- The level ray of a sunburst in a fireplace screen, running from a central disc to the side of the frame.
- Datum: the disc's centre. The disc has a radius of 40 mm; the frame's flat inner side is 298 mm away, square to the ray.
- Depth available: the mesh surface is 6.5 mm from the panel's fire face and the disc's rear face 9.5 mm. The ray touches both.
- It is joined to the disc and the frame, and braces one against the other.
- It carries 13 pressed ornaments of about 1 g, spaced 18.5 mm apart.
- The frame side may be 2 mm off either way; no ray is cut to suit.
- Heat: 150 °C.
- 6,000 a year, two a screen.

Mesh and disc are 3 mm apart, so a 3 mm round wire fills the gap and backs the mesh. Mild steel welds readily to the frame, disc and ornaments.

The wire is 262 mm long. With its tip on the frame side, its inner end lies 36 mm from the centre and laps the disc by 4 mm. If the frame is 2 mm off, the welder still slides the ray out against it, and the lap becomes 2 or 6 mm. One length therefore fits every frame.

The tip is sawn square, because this ray meets the frame at a right angle and should sit flat for its weld. There are no notches for the ornaments; their positions are set in a jig.

CAD program (CadQuery, mm):

```python
"""Centre ray A. The tip, on the frame side, lies at the origin; the root points to -z, toward the disc's centre."""

import cadquery as cq

CENTRE_W = 620
TUBE = 12
CENTRE_CLEAR = CENTRE_W - 2 * TUBE
RAY_D = 3
RAY_LAP = 4  # on the hub
HUB_D = 80

length = CENTRE_CLEAR / 2 - (HUB_D / 2 - RAY_LAP)

wire = cq.Workplane("XY").circle(RAY_D / 2).extrude(-length)  # sits flat on the frame

result = wire
```
